- The screw between the knob and the stem of a fine gas valve. One turn must lift the stem only 0.5 mm; full lift is 2.5.
- Datum: the top face of the stainless bonnet, valve shut. The bonnet's M8 x 1 thread runs from there 12 mm down.
- The stainless stem can't turn. Its M5 x 0.5 thread reaches from -15 to -5, above a thicker rod.
- A knob sits on the upper end, above the bonnet. It has a hole 6 across and 10 deep, and an M5 set screw 5.5 above its underside.
- Students may force the knob with 2 N m, which thrusts along the axis with an estimated 1.8 kN.
- Works in air with grease, and is baked at 150 °C.
- 40 a year.

Two threads of different pitch give the fine lift. Turned to open, the spindle climbs 1 mm a turn in the bonnet while the stem draws 0.5 out of it, so the stem rises 0.5. Full lift takes five turns.

Both partners are stainless, so the spindle is brass, which doesn't seize on them. It is turned from bar, 34.5 mm long.

The M8 part runs from -13.5 to 12. Its lower end stays 1.5 mm above the rod when shut. The M5 thread is tapped 11 deep in a 13 deep hole; the stem engages 8.5 mm when shut and 6 when open.

The weak place is the sleeve between the threads. At worst it bears 1800/(π/4 x (6.77² - 5²)) = 110 MPa along and 47 in twist, together √(110² + 3 x 47²) = 137, under brass's 170 yield.

The knob's shank is 5.9 x 9, with a flat where the set screw lands. Forcing twists it with 16 x 2000/(π x 5.9³) = 50 MPa, a little more at the flat.

The part in CadQuery (millimetres):

```python
"""Spindle. A differential screw: M8 x 1 outside in the bonnet, M5 x 0.5 inside on the stem.

Drawn with the valve shut; the datum, the bonnet's top face, is at z = 55.
"""

import cadquery as cq

EDGE = 0.5
KNOB_Z = 67
SPINDLE_D = 8
SLIDE_PLAY = 0.1
ROD_END = 40
FINE_D = 5
FINE_PITCH = 0.5
FINE_TAP = 11
FINE_DRILL = 13
SPINDLE_Z = ROD_END + 1.5
SHANK_D = 6
SHANK_L = 9
SHANK_FLAT = 2.5
FLAT_Z = KNOB_Z + 2


def turned(points):
    """A solid of revolution about z, from a closed outline of (radius, z)."""
    return cq.Workplane("XZ").polyline(points).close().revolve(360, (0, 0), (0, 1))


r, shank = SPINDLE_D / 2, (SHANK_D - SLIDE_PLAY) / 2
blank = turned([(0, SPINDLE_Z), (r - EDGE, SPINDLE_Z), (r, SPINDLE_Z + EDGE), (r, KNOB_Z - EDGE), (r - EDGE, KNOB_Z),
                (shank, KNOB_Z), (shank, KNOB_Z + SHANK_L), (0, KNOB_Z + SHANK_L)])

bottom = cq.Workplane("XY", origin=(0, 0, SPINDLE_Z))
tap = bottom.circle(FINE_D / 2).extrude(FINE_TAP)
drill = bottom.circle((FINE_D - FINE_PITCH) / 2).extrude(FINE_DRILL)
flat = (
    cq.Workplane("XY", origin=(0, -SHANK_FLAT - 1, FLAT_Z))
    .box(SHANK_D, 2, SHANK_L, centered=(True, True, False))
)

result = blank.cut(tap).cut(drill).cut(flat)
```
